- The upright of a film carriage: it joins a shelf below and a bracket above to the trolley that lifts them.
- Datum: the shelf's top, the centreline, and the trolley's flat rear face.
- Trolley: 214 mm wide, with M10 threads 64 mm either side, at heights 79 and 487 mm, and 8 mm holes that clear the ends of the bracket's screws.
- Shelf: 4 mm steel, 214 mm wide, joined permanently along the upright's lower edge.
- Bracket: removable, 5 mm steel. Its upright leaf lies on the rear face and has 6.6 mm holes at height 522 mm, at 80 and 20 mm to the left and 30 mm to the right.
- Loads: a 20 kg film roll on the shelf, 180 mm behind the datum and 79 mm to the left; 145 N of sideways film pull, 116 mm behind it.
- Annual need: 400, used indoors.

The roll bends the upright at its lower bolts: 196 N × 0.18 m = 35 Nm. A flat plate is enough if it is thick, so this is 6 mm S235, laser cut. The roll stands 15 mm outside the left bolts, which are 128 mm from the right ones, so the left half carries 143/128 of the moment, 39 Nm. At the bolt line its 11 mm hole leaves 88 mm of width, and the stress is 75 MPa. A jolt that doubles the load is still harmless: 150 MPa, where the steel yields at 235 MPa.

The same 6 mm gives the bracket's M6 screws one diameter of thread. The bracket can then be removed from the rear, with no nuts behind the plate.

The plate is 198 mm wide, 8 mm inside the shelf's edge on each side, which leaves a ledge for the weld. It is 546 mm tall. Its long edges are brushed and its top corners rounded to 4 mm, since hands reach here to change the film. Two 7 mm holes on the centreline and two small slots near the right edge complete it.

The part in CadQuery (millimetres):

```python
"""Back plate.

x to the rear, y to the right, z up; the brief's datum lies at x = 196, y = 0, z = 476.
"""

import cadquery as cq

SIDES = (-1, 1)
TROLLEY_X = 196
BACK_T = 6
BACK_HALF = 99
BOLT_Y = 64
BOLT_ZS = (555, 963)
SHELF_Z = 476
BRACKET_Z = 1027

CARRIAGE_BOLTS = [(s * BOLT_Y, z) for s in SIDES for z in BOLT_ZS]
BRACKET_SCREWS = [(y, 998) for y in (-80, -20, 30)]


def at_x(x):
    """The plane (y, z) at x, facing the rear."""
    return cq.Workplane("YZ", origin=(x, 0, 0))


rear = at_x(TROLLEY_X + BACK_T)

plate = (
    at_x(TROLLEY_X)
    .moveTo(-BACK_HALF, SHELF_Z)
    .lineTo(BACK_HALF, SHELF_Z)
    .lineTo(BACK_HALF, BRACKET_Z - 5)
    .lineTo(-BACK_HALF, BRACKET_Z - 5)
    .close()
    .extrude(BACK_T)
    .edges("|X and >Z")
    .fillet(4)
)
plate = plate.copyWorkplane(rear).pushPoints(CARRIAGE_BOLTS).hole(11)
plate = plate.copyWorkplane(rear).pushPoints(BRACKET_SCREWS).hole(6)
plate = plate.copyWorkplane(rear).pushPoints([(0, z) for z in (575, 698)]).hole(7)

slots = (
    at_x(TROLLEY_X)
    .pushPoints([(84, z) for z in (510, 732)])
    .rect(8, 16)
    .extrude(BACK_T)
    .edges("|X")
    .fillet(1)
)

result = plate.cut(slots)
```
